A removable serving tray, 470 x 320, rests on this part, which sits on a robot's two hands. Places are from the midpoint of the rear pair of lugs, on their top faces. The lugs have M5 threads 168 to either side, at 0 and 140 ahead. The tray's three cross runners lie at 0, 140 and 245 ahead, 3 up; its front edge is at 280. The runners are 6 thick; their 11 mm holes drop over the heads of the M5 screws and keep the tray from sliding, and 8 mm holes clear the tips of the floor sensor's screws. Beneath hang a junction box (M4 screws at 19 and 111 ahead, on the centre line) and a floor sensor (M4 screws 28 to either side, at 140). Two M18 sonars look forward at 184 ahead, 110 to either side, 21 down. Two touch keys face sideways, their backs 233 out, 105 ahead and 29 down, each with a central plug and M4 screws 36 apart. The tray carries 10 kg, at worst all on the front runner. Spills happen; 200 a year.

Weight this far forward tips the robot, so the frame is 3 mm aluminium sheet with most of its middle cut out. Two rails, each 62 wide, run along the sides. A 40 mm bar crosses at each pair of lugs, and a short one between them holds the junction box.

Four tabs, bent down from the same sheet, hold sonars and touch keys, so no separate brackets are needed. Holes for the M5 screws are 6 wide, to set the tray square on moulded arms.

In front the rails stand free, 85 from the bar's edge to the last runner. With all 10 kg there, each bends at 49 × 85/(62 × 3²/6) = 45 MPa and sinks 1 to 2 mm, which is acceptable. Laser cutting and four bends need no tool of their own. M4 threads are tapped straight into the sheet for the light units, and powder coating stands up to spills.

The model, in OpenSCAD:

```openscad
// Tray frame. The origin lies 160 behind the midpoint of the rear pair of lugs, level with their top faces; TRAY_Z, PANEL_Z and FRAME_Z are heights above the floor.

$fn = 96;
eps = 0.01;

SIDES = [1, -1];  // the robot's left (+x) and right; it faces -y
CLEAR_M4 = 4.5;  // clearance hole, ISO 273 medium
ARM_X = 168;
TRAY_Z = 884;
PANEL_X = 233;
PANEL_Y = -265;
PANEL_Z = 846;
PANEL_SCREW_U = 18;
PANEL_PLUG_HOLE = 10;
LUG_Y = [-160, -300];
RUNNER_T = 6;
FRAME_T = 3;
FRAME_HALF = 222;
FRAME_Y = [-420, -140];
FRAME_BAR = 40;
FRAME_RAIL = 62;
KEY_TAB = [60, 50];  // bent down from the frame: width and depth
SONAR_TAB = [36, 40];
SONAR_Y = -344;
SONAR_X = 110;
SONAR_DROP = 24;
SONAR_D = 18;
JUNCTION_Y = -225;
JUNCTION = [80, 34, 18];  // under the frame
FLOOR_SENSOR = [44, 38, 22];
EAR = 12;

// Where a unit is screwed down, left and right of it.
function ear_holes(centre, size) =
    [for (s = SIDES) [centre[0] + s * (size[0] + EAR) / 2, centre[1]]];

FRAME_Z = TRAY_Z - RUNNER_T - FRAME_T;
HAND_SCREWS = [for (s = SIDES, y = LUG_Y) [s * ARM_X, y]];
PANEL_DROP = FRAME_Z + FRAME_T - PANEL_Z;
FRAME_TAP = 4;
FRAME_TAPS = concat(
    [for (p = ear_holes([0, 0], JUNCTION)) [p[1], JUNCTION_Y + p[0]]],
    ear_holes([0, LUG_Y[1]], FLOOR_SENSOR)
);

// Each tab: position, turn about z, size, and holes as [across, drop, diameter].
TABS = concat(
    [for (s = SIDES) [[s * SONAR_X, SONAR_Y], 0, SONAR_TAB,
        [[0, SONAR_DROP, SONAR_D + 0.5]]]],
    [for (s = SIDES) [[s * PANEL_X, PANEL_Y], s * 90, KEY_TAB,
        [[0, PANEL_DROP, PANEL_PLUG_HOLE],
         for (t = SIDES) [t * PANEL_SCREW_U, PANEL_DROP, CLEAR_M4]]]]
);

module window(x0, x1, y0, y1, radius) {
    offset(r = radius) offset(delta = -radius)
        translate([x0, y0]) square([x1 - x0, y1 - y0]);
}

// The flat top, as far as the tabs' bends: two rails, and a bar across at each pair of lugs.
module tray_frame_outline() {
    inside = FRAME_HALF - FRAME_RAIL;
    back = LUG_Y[0];
    front = LUG_Y[1];

    difference() {
        union() {
            offset(r = 10) offset(delta = -10)
                difference() {
                    translate([-FRAME_HALF, FRAME_Y[0]])
                        square([2 * FRAME_HALF, FRAME_Y[1] - FRAME_Y[0]]);
                    for (x = [[-inside, -FRAME_BAR / 2], [FRAME_BAR / 2, inside]])
                        window(x[0], x[1], front + FRAME_BAR / 2, back - FRAME_BAR / 2, 15);
                    window(-inside, inside, FRAME_Y[0] - FRAME_BAR, front - FRAME_BAR / 2, 15);
                }
            for (tab = TABS)
                translate(tab[0]) rotate(tab[1])
                    translate([-tab[2][0] / 2, 2 * FRAME_T])
                        square([tab[2][0], FRAME_BAR]);
        }
        for (p = HAND_SCREWS)
            translate(p) circle(r = 3);  // wide for M5, to set the tray square
        for (p = FRAME_TAPS)
            translate(p) circle(d = FRAME_TAP);
    }
}

// The bent strip seen from its side, running on past the tab's lower edge.
module tab_section(depth) {
    bend = 2 * FRAME_T;  // outer radius
    low = FRAME_T - depth - eps;
    polygon(concat(
        [[3 * FRAME_T, FRAME_T]],
        [for (i = [0:24]) let (a = 90 + i * 90 / 24)
            [bend + bend * cos(a), FRAME_T - bend + bend * sin(a)]],
        [[0, low], [FRAME_T, low]],
        [for (i = [0:24]) let (a = 180 - i * 90 / 24)
            [bend + (bend - FRAME_T) * cos(a), FRAME_T - bend + (bend - FRAME_T) * sin(a)]],
        [[3 * FRAME_T, 0]]
    ));
}

// The tab seen from the front, with its lower corners rounded.
module tab_face(width, depth, holes) {
    difference() {
        hull() {
            translate([-width / 2, 0]) square([width, FRAME_T + eps]);
            for (s = SIDES)
                translate([s * (width / 2 - 8), FRAME_T - depth + 8]) circle(r = 8);
        }
        for (h = holes)
            translate([h[0], FRAME_T - h[1]]) circle(d = h[2]);
    }
}

module frame_tab(width, depth, holes) {
    intersection() {
        rotate([90, 0, 90])
            linear_extrude(height = width + 2, center = true)
                tab_section(depth);
        translate([0, 3 * FRAME_T + eps, 0]) rotate([90, 0, 0])
            linear_extrude(height = 3 * FRAME_T + 2 * eps)
                tab_face(width, depth, holes);
    }
}

union() {
    linear_extrude(height = FRAME_T) tray_frame_outline();
    for (tab = TABS)
        translate([tab[0][0], tab[0][1], 0]) rotate([0, 0, tab[1]])
            frame_tab(tab[2][0], tab[2][1], tab[3]);
}
```
